This is the housing of an angle valve between a diffusion pump and its backing pump; it sees oil vapour and vacuum inside, and must open by hand for cleaning. From its lower end as datum, a seat unit enters the bottom and a bonnet the top, each with a 35.9 mm spigot 6.5 mm long that carries a 32 × 2 mm O-ring, and a 42.4 mm shoulder that a knurled M44 × 1 union ring draws against the end; the rings cover the lowest 9 mm and the top 7.5 mm. Inside, a 30 mm poppet lifts 8 mm from a 20 mm seat at 14 mm height and its boss then reaches 42 mm, a side branch with a 27.9 mm neck leaves at 27 mm, the valve's air piston pulls on the upper ring with up to 452 N (754 mm² × 0.6 MPa), and 200 a year are needed.

Strength hardly matters here: 452 N on the threaded end's wall, some 400 mm², gives just over 1 MPa. Seals, threads and gas flow set the sizes. I turn the body from stainless tube, which stands up to the oil vapour without plating.

The 36 mm bore fits both spigots. Round the 30 mm poppet it leaves 311 mm², about as much as the seat's 314 mm², so the body doesn't throttle the valve. Chamfers of 0.7 mm at both ends lead the O-rings in.

The height is 50.5 mm: the open poppet's boss at 42 mm, 2 mm of clearance and 6.5 mm of bonnet spigot.

Each end has 9 mm of M44 × 1 thread. Between them the outside drops to 42 mm, just under the thread's root, so the threads run out freely. A 28 mm side hole takes the branch's neck with 0.1 mm for braze. It spans 13 to 41 mm, clear of both rings.

The part in OpenSCAD (millimetres):

```openscad
// Valve body.

$fn = 96;

LEAD = 0.7;
BODY_Z = 192;
BODY_H = 50.5;
BODY_D = 42;
BODY_BORE = 36;
UNION_M = 44;
UNION_THREAD = 9;
BRANCH_Z = 219;
BRANCH_D = 28;

low = UNION_THREAD;
high = BODY_H - UNION_THREAD;

// The sketch of the turned piece, as (radius, z).
module half_section() {
    polygon([
        [BODY_BORE / 2 + LEAD, 0],
        [UNION_M / 2 - LEAD, 0],
        [UNION_M / 2, LEAD],
        [UNION_M / 2, low],
        [BODY_D / 2, low],
        [BODY_D / 2, high],
        [UNION_M / 2, high],
        [UNION_M / 2, BODY_H - LEAD],
        [UNION_M / 2 - LEAD, BODY_H],
        [BODY_BORE / 2 + LEAD, BODY_H],
        [BODY_BORE / 2, BODY_H - LEAD],
        [BODY_BORE / 2, LEAD]
    ]);
}

difference() {
    rotate_extrude() half_section();

    // Branch opening, through the +x wall only.
    translate([0, 0, BRANCH_Z - BODY_Z])
        rotate([0, 90, 0])
            cylinder(d = BRANCH_D, h = BODY_D);
}
```
